The steering knuckle of a robot car turns between two parallel plates, on one of these pins below and one above.

- The plates' facing sides are 25 mm apart. Each plate is 1.9 mm thick with a 2.7 mm hole on the steering axis, reached from outside only once the knuckle is in. The upper plate unscrews and lifts off with its pin, then the knuckle lifts off the lower one, so each pin can be held by its flange while its screw is turned.
- The knuckle is glass-filled nylon, 22.6 mm high between its end faces, which are about 8 mm across.
- Its bores are reamed to 4.5 mm. The lower one is blind, 4.5 mm deep.
- The knuckle must turn freely with no more than 0.5 mm of end float.
- Each pin takes up to 250 N sideways when the steering jams, and 18 N along the axis.
- No grease; dust and grit.
- Pins must be replaceable without pressing.
- 8,000 a year.

Each pin has to be a journal, a thrust face and a fixing at once. I turn it from 303 stainless, which cuts freely and does not rust when run dry. Seat, thread, thrust face and journal are cut in one chucking, so they stay true to each other.

The flange is 1 mm thick and 7.5 mm across. Two of them leave 25 − 2 − 22.6 = 0.4 mm of end float. The journal is 4.42 mm, 0.08 mm under the bore, and stands 3.5 mm above the flange, short of the blind bore's floor.

An M2.5 thread runs right through the 4.5 mm length. A 6 mm screw from outside the plate reaches 4.1 mm into it and does not come out at the end.

At the flange, 250 N × 1.95 mm on the hollow section's 7.6 mm³ gives about 64 MPa. A 0.3 mm chamfer leads the pin into the knuckle.

The model, in FreeCAD:

```python
"""Kingpin. z = 0 where its screw draws it against the plate."""

import FreeCAD as App
import Part
from FreeCAD import Vector

M25 = 2.5
LEAD_IN = 0.3
KINGPIN_FLANGE_D, KINGPIN_FLANGE_H, KINGPIN_L = 7.5, 1, 4.5  # a plain pin above and below each knuckle, its flange the thrust face
PIVOT_HOLE = 4.5
PIVOT_CLEARANCE = 0.08
KINGPIN_D = PIVOT_HOLE - PIVOT_CLEARANCE

flange = Part.makeCylinder(KINGPIN_FLANGE_D / 2, KINGPIN_FLANGE_H)
pin = flange.fuse(Part.makeCylinder(KINGPIN_D / 2, KINGPIN_L)).removeSplitter()
top_edges = [e for e in pin.Edges if e.CenterOfMass.z > KINGPIN_L - 0.01]
pin = pin.makeChamfer(LEAD_IN, top_edges)
pin = pin.cut(Part.makeCylinder(M25 / 2, KINGPIN_L + 2, Vector(0, 0, -1)))  # tapped

result = pin
Part.show(result)
```
